- Drives a stock bronze wheel from a servo, 5:1, at up to 3000 rpm. Datum: middle of the mesh x = 0, motor toward -x.
- Wheel: 20 teeth, normal module 1.5, 12 wide, cut for a right-hand ZA worm of four starts, lead angle 19.2 degrees, centres 25.
- Thrust bearing 15 x 24 x 5, from x -19 to -14, inner ring 17.9 across at its face; it holds the worm both ways.
- Floating bearing 5 x 16 x 5, from x 19.5 to 24.5.
- Motor: its pilot ends at x -22. The shaft, 8 across, reaches x 0.5. Its key is 3 wide and 14 long, centred at x -9.5, and stands to radius 5.2. The motor's own bearings must not be loaded by the mesh.
- The worm is inserted through a 22 bore.
- Peak: 0.95 N m and 240 N of thrust. In service the servo drive limits the torque to 0.16 N m. Grease lubrication.
- 200 a year.

The mesh fixes the thread. The wheel's pitch diameter is 30 / cos 19.2° = 31.77, which leaves 18.23 for the worm at centres of 25. The tip is 21.2 and passes the 22 bore.

To spare the motor's bearings, the worm runs in its own two, which take the mesh's thrust and side load. The shaft floats in an 8.1 bore, 24 deep, inside a hollow end. The keyway's corners reach radius 5.55, and the neck beside the thread has a radius of 7, so about 1.4 of wall remains. At peak the key's flank sees about 19 MPa.

A single key also pushes the floating shaft sideways, and the motor's bearings carry that: up to 0.95 / 0.004 = 238 N at peak, where servos of this size usually allow about 70 N. The drive's limit of 0.16 N m brings it down to 40 N, so that limit must stay set.

A 17 collar and a snap ring in a 14.4 groove hold the thrust bearing's inner ring. The front journal has a shoulder for its bearing, which floats in the case.

42CrMo4 is turned in the quenched and tempered state, and the blind keyway is spark-eroded. Nitriding hardens the thread with little distortion. Both journals are then ground in line, with undercuts for the grinding wheel, and the flanks are polished to spare the bronze.

The front centre hole is a 60° cone, 2 across, with a pilot of 1 that goes 2 deep and keeps the centre's tip free; in a 90° cone a 60° grinding centre finds no seat. At the hollow end a plug in the bore carries the other centre. The thread's grooves end in the relief, with their middle at x -10.25. At the collar's radius they reach x -11.3, which is 1.2 short of it; with their middle at x -12.5 they would run about 1 into the collar, which is 1.5 thick.

The model, in CadQuery:

```python
"""Worm. Along z, the motor toward -z, its origin at the middle of the thread. It runs in two bearings of its own, and the motor's key drives it."""

import math
import cadquery as cq

EDGE, LEAD_IN = 0.5, 0.3  # how far the groove's section stands past the thread's tip, on the diameter; chamfers at the ends and the bore's mouth
UNDERCUT_R = 0.5  # the grinding wheel's run-out at a shaft's shoulder
DRILL_ANGLE = 140
SLIP = 0.03
MOTOR_KEY = (3, 14, 1.8, 1.4)
B625 = (5, 16, 5, 8.5)
B6802 = (15, 24, 5, 17.9)
JOURNAL_TIGHT = 0.005
QUILL_TIGHT = 0.01
WORM_JOURNAL = B625[0] + JOURNAL_TIGHT
QUILL_JOURNAL = B6802[0] + QUILL_TIGHT
SNAP_T = 1.2
SNAP_SHAFT_GROOVE = 14.4
CLIP_PLAY = 0.1
CASE_SIDE, CENTRES = 49, 25
CASE_HALF = CASE_SIDE / 2
MODULE = 1.5
STARTS = 4
TEETH = 20
PRESSURE_ANGLE = 20
LEAD_ANGLE = 19.2
WHEEL_PCD = MODULE * TEETH / math.cos(math.radians(LEAD_ANGLE))
WORM_PCD = 2 * CENTRES - WHEEL_PCD
WORM_LEAD = math.pi * WHEEL_PCD * STARTS / TEETH
WORM_TIP_D, WORM_ROOT_D = WORM_PCD + 2 * MODULE, WORM_PCD - 2.5 * MODULE
WORM_FLANK = math.tan(math.radians(PRESSURE_ANGLE)) / math.cos(math.radians(LEAD_ANGLE))  # slope in the axial section
WORM_L, WORM_CHAMFER, WORM_RELIEF, WORM_RELIEF_D, WORM_FILLET = 16, 1.5, 4.5, 14, 1
WORM_COLLAR_D, WORM_NECK_D = 17, 8
QUILL_END, QUILL_SHOULDER, QUILL_BORE, QUILL_BORE_L, QUILL_KEYWAY_L, QUILL_KEYWAY_R = -21.5, -14, 8.1, 24, 20, 0.5
QUILL_BEARING_X = QUILL_SHOULDER - B6802[2]
SNAP_GROOVE_X = QUILL_BEARING_X - SNAP_T - CLIP_PLAY
WORM_CENTRE, WORM_PILOT, WORM_CENTRE_DEEP, CENTRE_ANGLE = 2, 1, 2, 60  # the front centre hole: across its mouth and its pilot, whole depth, angle


def keyway(d, z, length, key, play=0, radius=0):
    """The room for a key from z upward, in the +x side of a bore of that diameter."""
    width, _, _, deep = key
    room = cq.Workplane("XY", origin=(0, 0, z)).box(d / 2 + deep, width + play, length, centered=(False, True, False))
    return room.edges("|Z").fillet(radius) if radius else room


def worm_gap(d):
    """Width of the worm's groove, along its axis, at that diameter."""
    return WORM_LEAD / STARTS / 2 + (d - WORM_PCD) * WORM_FLANK


start, floor, r = -(WORM_L + WORM_RELIEF) / 2, QUILL_END + QUILL_BORE_L, QUILL_BORE / 2  # the grooves end in the middle of the relief
gap = [(d / 2, worm_gap(d) / 2) for d in (WORM_ROOT_D, WORM_TIP_D + EDGE)]
helix = cq.Wire.makeHelix(WORM_LEAD, -2 * start, WORM_PCD / 2, center=cq.Vector(0, 0, start))
groove = (
    cq.Workplane("XZ")
    .polyline([(x, start - w) for x, w in gap] + [(x, start + w) for x, w in reversed(gap)])
    .close()
    .sweep(cq.Workplane(obj=helix), isFrenet=True)
)

quill_r, journal_r = QUILL_JOURNAL / 2, WORM_JOURNAL / 2
collar_end, neck_end = -WORM_L / 2 - WORM_RELIEF, CASE_HALF - B625[2]
worm = (
    cq.Workplane("XZ")
    .moveTo(0, QUILL_END)
    .lineTo(quill_r, QUILL_END)
    .lineTo(quill_r, SNAP_GROOVE_X)
    .lineTo(SNAP_SHAFT_GROOVE / 2, SNAP_GROOVE_X)
    .lineTo(SNAP_SHAFT_GROOVE / 2, QUILL_BEARING_X)
    .lineTo(quill_r, QUILL_BEARING_X)
    .lineTo(quill_r, QUILL_SHOULDER - 2 * UNDERCUT_R)
    .threePointArc((quill_r - UNDERCUT_R, QUILL_SHOULDER - UNDERCUT_R), (quill_r, QUILL_SHOULDER))
    .lineTo(WORM_COLLAR_D / 2, QUILL_SHOULDER)
    .lineTo(WORM_COLLAR_D / 2, collar_end)
    .lineTo(WORM_RELIEF_D / 2 + WORM_FILLET, collar_end)
    .tangentArcPoint((-WORM_FILLET, WORM_FILLET))
    .lineTo(WORM_RELIEF_D / 2, -WORM_L / 2 - WORM_FILLET)
    .tangentArcPoint((WORM_FILLET, WORM_FILLET))
    .lineTo(WORM_TIP_D / 2, -WORM_L / 2)
    .lineTo(WORM_TIP_D / 2, WORM_L / 2)
    .lineTo(WORM_NECK_D / 2 + WORM_FILLET, WORM_L / 2)
    .tangentArcPoint((-WORM_FILLET, WORM_FILLET))
    .lineTo(WORM_NECK_D / 2, neck_end)
    .lineTo(journal_r, neck_end)
    .threePointArc((journal_r - UNDERCUT_R, neck_end + UNDERCUT_R), (journal_r, neck_end + 2 * UNDERCUT_R))
    .lineTo(journal_r, CASE_HALF)
    .lineTo(0, CASE_HALF)
    .close()
    .revolve(360, (0, 0, 0), (0, 1, 0))
)
worm = worm.faces("<Z or >Z").edges().chamfer(LEAD_IN)
worm = worm.edges(cq.selectors.RadiusNthSelector(-1)).chamfer(WORM_CHAMFER)
for k in range(STARTS):
    worm = worm.cut(groove.rotate((0, 0, 0), (0, 0, 1), 360 * (k / STARTS + start / WORM_LEAD)))

bore = (  # the bore ends in the drill's point
    cq.Workplane("XZ")
    .polyline([
        (0, QUILL_END),
        (r + LEAD_IN, QUILL_END),
        (r, QUILL_END + LEAD_IN),
        (r, floor),
        (0, floor + r / math.tan(math.radians(DRILL_ANGLE / 2))),
    ])
    .close()
    .revolve(360, (0, 0, 0), (0, 1, 0))
)
worm = worm.cut(bore)
worm = worm.cut(keyway(QUILL_BORE, QUILL_END, QUILL_KEYWAY_L, MOTOR_KEY, SLIP, QUILL_KEYWAY_R))
centre_hole = (  # a seat for the grinding centre, and a pilot that keeps its tip free
    cq.Workplane("XZ")
    .polyline([
        (0, CASE_HALF),
        (WORM_CENTRE / 2, CASE_HALF),
        (WORM_PILOT / 2, CASE_HALF - (WORM_CENTRE - WORM_PILOT) / 2 / math.tan(math.radians(CENTRE_ANGLE / 2))),
        (WORM_PILOT / 2, CASE_HALF - WORM_CENTRE_DEEP),
        (0, CASE_HALF - WORM_CENTRE_DEEP),
    ])
    .close()
    .revolve(360, (0, 0, 0), (0, 1, 0))
)
worm = worm.cut(centre_hole)

result = worm
```
